Two pawls on a tile cutter's handle push toothed plates round the main shaft to snap the tile. Datum: shaft axis, x toward the grip, z up.
- Each turns on a 10 mm pin at x 50, z 34, in the same plane as its toothed plate, which is 6 mm thick.
- Teeth: root radius 36, tip radius 41, 11 degrees apart, gullets 4.5 degrees wide with 1.6 mm root fillets. In mesh, the driven face is radial and stands 17 degrees below x. The handle drives it downward.
- A spring, 6 mm across, pushes the pawl toward the shaft along z −17; its end sits at x 46.
- A 3 mm wire hooks in at x 68, z 8.5 and pulls toward the grip to free the pawl.
- The pawl must click over the teeth as the handle rises.
- Thrust on the face: 3 kN.
- 16,000 a year.

Line of thrust comes first. The pin stands almost square over the tooth's face, so 3 kN passes within about 3 mm of it. Friction on the face and a light spring then keep the nose in mesh.

The nose fills the gullet: a radial front face, rounded to match the 1.6 mm root fillets, and a sloping back that rides up over the teeth when the handle rises. About 3.4 mm of face bears on 6 mm of thickness, at 150 MPa.

The body has to pass outside the tooth tips, so the thrust runs beside it. Just above the nose it is 11.5 mm wide, and bending and thrust together give about 270 MPa. That, and the wear of clicking, call for hardened 42CrMo4.

The pawl is flat, so it is blanked from 6 mm plate, the plate's own thickness. Its holes are drilled and reamed, and the nose is milled before hardening. An arm carries the wire's 3.2 mm hole, and a shallow notch between two lips seats the spring.

CAD program (CadQuery, mm):

```python
"""Pawl, drawn flat: the origin is on the shaft's axis, y here is the brief's z, and the thickness runs along z."""

from math import cos, radians, sin
import cadquery as cq

PLATE_T = 6
PIN_PLAY = 0.15
LINK_D = 3
PAWL_AT, PAWL_EYE, PAWL_PIN_D = (50, 34), (68, 8.5), 10
ROOT_R = 36
TIP_R = 41
TOOTH = 11
LAND = 2.2
GULLET = 4.5
ROOT_FILLET = 1.6
NOSE_ANGLE = -17
SPRING_Z = -17
SPRING_SEAT = 46


def polar(r, angle):
    return r * cos(radians(angle)), r * sin(radians(angle))


def outline(points):
    """A polygon as a sketch; the third number is that corner's own radius."""
    corners = [p[:2] for p in points]
    shape = cq.Sketch().polygon(corners + corners[:1])
    for x, y, r in points:
        shape = shape.reset().vertices(cq.selectors.NearestToPointSelector((x, y, 0))).fillet(r)
    return shape.reset()


PAWL_HOLES = [(PAWL_AT, PAWL_PIN_D + PIN_PLAY), (PAWL_EYE, LINK_D + 0.2)]


def pawl_outline():
    x, z = PAWL_AT
    return outline([
        (x - 11, z + 11, 10.9),
        (x - 11, z - 8, 10),
        (43.5, 12, 20),
        (*polar(TIP_R + 1.2, NOSE_ANGLE + TOOTH - LAND), 3),
        (*polar(ROOT_R + 0.03, NOSE_ANGLE + GULLET - 0.2), ROOT_FILLET),
        (*polar(ROOT_R + 0.03, NOSE_ANGLE + 0.03), ROOT_FILLET),
        (*polar(TIP_R + 2, NOSE_ANGLE + 0.03), ROOT_FILLET),
        (38, SPRING_Z - 8, 3),
        (SPRING_SEAT + 3, SPRING_Z - 8, 2),
        (SPRING_SEAT + 3, SPRING_Z - 3.5, 1),
        (SPRING_SEAT, SPRING_Z - 3.5, 0.5),
        (SPRING_SEAT, SPRING_Z + 3.5, 0.5),
        (SPRING_SEAT + 5.5, SPRING_Z + 3.5, 1),
        (55, PAWL_EYE[1] - 6.5, 5),
        (PAWL_EYE[0] + 10, PAWL_EYE[1] - 6.5, 6),
        (x + 11, z - 8, 12),
        (x + 11, z + 11, 10.9),
    ])


pawl = cq.Workplane("XY").placeSketch(pawl_outline()).extrude(PLATE_T)
for p, d in PAWL_HOLES:
    pawl = pawl.cut(cq.Workplane("XY").center(*p).circle(d / 2).extrude(PLATE_T))

result = pawl
```
